An actuator raises the tool of a concrete machine by turning a cross shaft. This hub passes the turning effort from a pair of levers to that shaft.

- Shaft: 49.95 diameter, 8 mm wall, drilled to suit the hub. It is threaded in endways at assembly, so the hub has to come free of it.
- Levers: two 8 mm S235 plates with 70.3 holes, welded to the hub, lying 15.5 to 23.5 each side of its mid-plane.
- The actuator pushes with up to 4,000 N at 180 from the axis, both ways, and no play may build up.
- On one side a fixed boss ends 56.5 from the mid-plane.
- Under the hood, damp. One per machine, 60 a year.

Torque is 4,000 × 0.18 = 720 N m, reversing. A key would work loose in time, so I take it through two 12 mm shoulder screws across hub and shaft. Each passes 360 N m over the 50 mm between its shear planes: 7,200 N, or 64 MPa in the screw and 75 MPa of bearing on 8 mm of wall. A single screw would double both.

The hub is turned from S355 hollow bar, 70 mm outside and 104 long, which stops 4.5 mm short of the boss. S355 welds to the levers and takes the bearing pressure. Bore and cross holes are finished after welding, when the metal has stopped moving.

Flats 66 mm apart run 25 mm in from each end and seat the screw's head and a 20 mm washer squarely. They end 3.5 mm short of the levers, so the plates sit on the full round. The screw holes lie 13 mm from the ends.

CAD program (FreeCAD, mm):

```python
"""Lever hub. z runs along the bore from one end, so the mid-plane lies at z = 52."""

import FreeCAD as App
import Part
from FreeCAD import Vector

SIDES = (1, -1)  # both ways along an axis
EDGE = 0.5  # chamfer on turned corners
SHAFT_D = 50
SHAFT_BOSS_D = 70
LEVER_HUB_L = 104
HUB_FLATS, FLAT_L, BOLT_IN = 66, 25, 13  # across the flats at a hub's end, their length, and the cross bolt's place from that end
CROSS_BOLT = (12, 65)
X, Z = Vector(1, 0, 0), Vector(0, 0, 1)


def half_section(d, length, bore):
    """The face that a turned piece is revolved from."""
    r, r_bore = d / 2, bore / 2
    points = [
        (r_bore + EDGE, 0),
        (r - EDGE, 0),
        (r, EDGE),
        (r, length - EDGE),
        (r - EDGE, length),
        (r_bore + EDGE, length),
        (r_bore, length - EDGE),
        (r_bore, EDGE),
    ]
    corners = [Vector(x, 0, z) for x, z in points]
    return Part.Face(Part.makePolygon(corners + corners[:1]))


def flats(across, z0, z1):
    """Two flats on a round piece, facing along x."""
    return [
        Part.makeBox(across, across, z1 - z0, Vector(s * across - across / 2, -across / 2, z0))
        for s in SIDES
    ]


length = LEVER_HUB_L
ends = SIDES

hub = half_section(SHAFT_BOSS_D, length, SHAFT_D).revolve(Vector(0, 0, 0), Z, 360)
cuts = []
for s in ends:
    end = length * (s > 0)
    cuts += flats(HUB_FLATS, *sorted((end, end - s * FLAT_L)))
    start = Vector(-SHAFT_BOSS_D / 2, 0, end - s * BOLT_IN)
    cuts.append(Part.makeCylinder(CROSS_BOLT[0] / 2, SHAFT_BOSS_D, start, X))
for tool in cuts:
    hub = hub.cut(tool)

result = hub.removeSplitter()
Part.show(result)
```
